Wires and air hoses pass through the hollow shaft of a robot joint, which spins at up to 5,000 rpm. A liner must keep them off it.

Requirements, with z = 0 at the reducer's output face and z positive into the driven link:

- The hollow shaft has a 21 mm bore and ends, with its pulley, at z = −58.5.
- The liner turns with the link. The link has a 34 mm bore, widened to 37 mm from z = 0 to z = 2.
- A 7.7 mm braided harness and hoses of 6 and 4 mm pass side by side. They bend away at the link's end, and the harness twists as the joint turns.
- The link's screw heads stand on a 46 mm circle at z = 8 and are 7 mm across.
- It runs dry, indoors, for 12,000 hours.
- 1,000 a year.

The liner has to be thin, smooth and safe if it touches the shaft. Acetal slides well without grease and turns cleanly from rod, with no mould to pay for.

The tube is 19 mm outside and 17 inside. That leaves 1 mm all round to the spinning bore, and room for the harness beside the larger hose: 7.7 + 6 = 13.7 mm. It runs to z = −65.5, 7 mm past the pulley, so the wires leave it clear of moving metal.

A 33.8 mm collar centres it in the link. A lip of 36.8 mm, 2 mm thick, is trapped between link and reducer, so no screw is needed. At the link's end the bore flares from 17 to 26 mm over 7 mm, which spares the hoses a sharp edge where they bend. At the other end, z = −65.5, the harness and hoses rub on the bore's edge as the joint turns. A square edge would chafe them, so it is rounded by 0.5 mm, half of the 1 mm wall.

The model, in CadQuery:

```python
"""Cable liner 20."""

import cadquery as cq

LINER_LIP, LINER_PLAY, LINER_ROUND = 2, 0.2, 0.5
SIZE_20 = dict(face=19, tail=31.5, bore=21, collar=34, web=8, way=17)
HTD_5M = dict(face=12)
STAGE = {"J3": dict(belt=HTD_5M)}
PULLEY_PILOT = 4


def liner_section(unit, stage):
    """Outside and bore, each from the mouth down; z = 0 is the reducer's output face, against which the link traps the lip."""
    end = -(unit["face"] + unit["tail"] + stage["belt"]["face"] - PULLEY_PILOT + unit["bore"] // 3)
    top, tube, collar = unit["web"] + 2, unit["bore"] - 2, unit["collar"] - LINER_PLAY
    return ([(collar - 2, top), (collar, top - 1), (collar, LINER_LIP), (collar + 3, LINER_LIP), (collar + 3, 0), (tube, 0), (tube, end)],
            [(tube + 7, top), (tube + 1, top - 2), (unit["way"], top - 7), (unit["way"], end)])


unit = SIZE_20
stage = STAGE["J3"]

outside, bore = liner_section(unit, stage)
liner = (
    cq.Workplane("XZ")
    .polyline([(d / 2, z) for d, z in outside[::-1] + bore])
    .close()
    .revolve(360, (0, 0, 0), (0, 1, 0))
    .faces("<Z")
    .edges(cq.selectors.RadiusNthSelector(0))
    .fillet(LINER_ROUND)  # the bore's far edge, on which harness and hoses rub
)

result = liner
```
